Each main wheel of a drone runs on a stub axle that sticks out from a flat spring leg. We need 200 a year, and the depot must be able to change one with ordinary spanners.

Take the leg's outer face as datum. The leg is 4.76 mm thick, 24 mm wide, and has a 5.2 mm hole, countersunk by 0.4 mm on the outer side. Behind it there is room for an M5 locknut 6.2 mm high. The wheel has a plain 5.2 mm bore and a hub 22 mm wide, whose middle lies 13.6 mm out. A 5 mm shaft collar, 5 mm long, sits 0.2 mm outside the hub and keeps it on.

A hard landing puts 250 N up through the wheel's middle. The wheel turns freely on the axle, on wet grass and grit.

Bore and collar fix the journal at 5 mm, so the load decides the steel. At the journal's root, 250 N x 11.2 mm / 12.3 mm³ is 230 MPa. At the leg's face the moment is 3.4 N·m; even if the nut were loose and the M5 thread's core took it alone, that would be about 530 MPa. Tempered 42CrMo4 yields above both. Mild steel wouldn't.

I turn it from hexagon bar, 10 mm across flats. A 2.4 mm length of hexagon stays as the flange: it bears on the leg, and a spanner holds it while the nut is tightened. No flats need milling.

The journal is 29 mm long. Hub and collar end 27.4 mm from the flange, which leaves 1.6 mm. The threaded end is 13 mm, so 2 mm shows past the nut.

Fillets of 0.4 mm on both sides of the flange ease the stress, and the inner one lies in the leg's countersink. Zinc keeps rust off all but the journal, where the hub and the grit wear it through. So the journal is greased before the wheel goes on, and wiped and greased again at each service; an axle that is scored or pitted there is changed. Once the wheel is on, the journal's outer end is wiped free of grease, because the collar holds there by its grip alone.

The model, in CadQuery:

```python
"""Main axle. M5 through the leg, a hexagon against it for the spanner, and the wheel's journal."""

import math

import cadquery as cq

AXLE_D = 5
AXLE_FLATS = 10
AXLE_FLANGE = 2.4
AXLE_THREAD = 13
AXLE_JOURNAL = 29
AXLE_FILLET = 0.4


def turned(points):
    """A solid of revolution about z through (radius, z)."""
    return cq.Workplane("XZ").polyline(points).close().revolve(360, (0, 0), (0, 1))


r, end = AXLE_D / 2, AXLE_FLANGE + AXLE_JOURNAL
flange = cq.Workplane("XY").polygon(6, AXLE_FLATS / math.cos(math.pi / 6)).extrude(AXLE_FLANGE)
axle = (
    turned([(0, -AXLE_THREAD), (r - 0.5, -AXLE_THREAD), (r, 0.5 - AXLE_THREAD), (r, end - 0.5), (r - 0.5, end), (0, end)])
    .union(flange)
    .edges("%CIRCLE")
    .filter(lambda e: -0.1 < e.Center().z < AXLE_FLANGE + 0.1)
    .fillet(AXLE_FILLET)
)

result = axle
```
